- Floor of a clean bench cabinet. It carries the worktop and closes the bottom of the air chamber behind the filter.
- Datum: centre line, cabinet front, floor underside.
- Side walls: inner faces 1,797.6 mm apart. Their edges turn inwards, leaving 1,700 mm free at the front and 1,750 mm at the rear, 747 mm back.
- Stand: supports only the two ends, with 1,720 mm free between. M6 screws come from below at ±880 mm, 123.5 and 623.5 mm back.
- Worktop: surface 70 mm up, front edge 2.7 mm back, on three full-width bearers centred 75, 263 and 451 mm back. It carries 230 N.
- Filter wall: 525 mm back. Sill: against the front.
- Rear cover: seals on a gasket 747 mm back. M4 screws at 0, ±296 and ±592 mm, 12.5 mm up.
- One M4 earth point at +550 mm, 169 mm back.
- Wiped with 70% ethanol. 400 a year.

- **Sheet:** 1.2 mm DC01, laser-cut, folded, welded into the cabinet and powder-coated against the ethanol.
- **Front flange:** 70 mm high, so it ends level with the worktop and closes the gap below it. It leaves 1.5 mm before the worktop's edge for sealant.
- **Other flanges:** 25 mm at the sides, for welding to the walls, and 25 mm at the rear. The rear one is flush with the walls' turned edges, so the gasket lies on one plane.
- **Fit:** front and rear flanges are 1,699.6 and 1,749.6 mm long. That leaves 0.2 mm at each end to weld.
- **Stiffness:** flat sheet would sag over 1,720 mm. The flanges and the welded bearers turn it into a ribbed tray.
- **Threads:** M6 in 1.2 mm sheet would have little more than one turn. Four 8.7 mm holes take M6 clinch nuts, and five of 5.4 mm take M4 ones. A 4 mm hole holds the earth stud.

The model, in FreeCAD:

```python
"""Floor pan."""

import FreeCAD as App
import Part
from FreeCAD import Vector

WIDTH, DEPTH = 1800, 747
T = 1.2
LIP = 25
BEND_R = 2                                 # inside radius of the bends
BEND = BEND_R + T
BASE_Z = 670
WORK_Z = 740
POST_W = 50
OUTER_X, INNER_X = WIDTH / 2, WIDTH / 2 - POST_W
BACK_PITCH = 296
BEARER_PITCH = 188
REVEAL_W = 402
JAMB_W = 62
WINDOW_Y = JAMB_W + REVEAL_W / 2
SQUARE = 40
LEG_X = OUTER_X - SQUARE / 2
FIXING_PITCH = 500
CLINCH_HOLE = {4: 5.4, 6: 8.7}
SIDES = (1, -1)
UP, REAR = Vector(0, 0, 1), Vector(0, 1, 0)

FIXINGS = [Vector(i * LEG_X, DEPTH / 2 + j * FIXING_PITCH / 2, 0) for i in SIDES for j in SIDES]
BACK_HOLES = [Vector(i * BACK_PITCH, DEPTH, LIP / 2) for i in range(-2, 3)]
EARTH_STUD = Vector(550, WINDOW_Y - BEARER_PITCH / 2, T)


def folded(outer, inner, run):
    """Sheet between an outer and an inner polyline, extruded along run."""
    outer, inner = [Vector(*p) for p in outer], [Vector(*p) for p in inner]
    profile = Part.makePolygon(outer + inner[::-1] + outer[:1])
    sheet = Part.Face(profile).extrude(run)
    for line, radius in ((inner, BEND_R), (outer, BEND)):
        middles = [p + run * 0.5 for p in line[1:-1]]
        bends = [e for e in sheet.Edges if any((e.CenterOfMass - m).Length < 0.001 for m in middles)]
        sheet = sheet.makeFillet(radius, bends)
    return sheet


def pan(front, rear):
    """A shelf between the sides, flanged all round; front and rear are the heights of those flanges."""
    x, y = OUTER_X - T, BEND
    sides = folded([(-x, y, LIP), (-x, y, 0), (x, y, 0), (x, y, LIP)],
                   [(-x + T, y, LIP), (-x + T, y, T), (x - T, y, T), (x - T, y, LIP)],
                   Vector(0, DEPTH - 2 * BEND - 0.4, 0))
    x = INNER_X - 0.2
    front_flange = folded([(-x, 0, front), (-x, 0, 0), (-x, LIP, 0)],
                          [(-x, T, front), (-x, T, T), (-x, LIP, T)],
                          Vector(2 * x, 0, 0))
    x = OUTER_X - LIP - 0.2
    rear_flange = folded([(-x, DEPTH - LIP, 0), (-x, DEPTH, 0), (-x, DEPTH, rear)],
                         [(-x, DEPTH - LIP, T), (-x, DEPTH - T, T), (-x, DEPTH - T, rear)],
                         Vector(2 * x, 0, 0))
    return sides.multiFuse([front_flange, rear_flange]).removeSplitter()


def drills(places, way, d):
    """Cylinders of diameter d, centred on places, that cut holes along way."""
    return [Part.makeCylinder(d / 2, 8, p - way * 4, way) for p in places]


floor = pan(WORK_Z - BASE_Z, LIP)
holes = drills(BACK_HOLES, REAR, CLINCH_HOLE[4]) + drills(FIXINGS, UP, CLINCH_HOLE[6]) + drills([EARTH_STUD], UP, 4)
floor = floor.cut(Part.makeCompound(holes))

result = floor
Part.show(result)
```
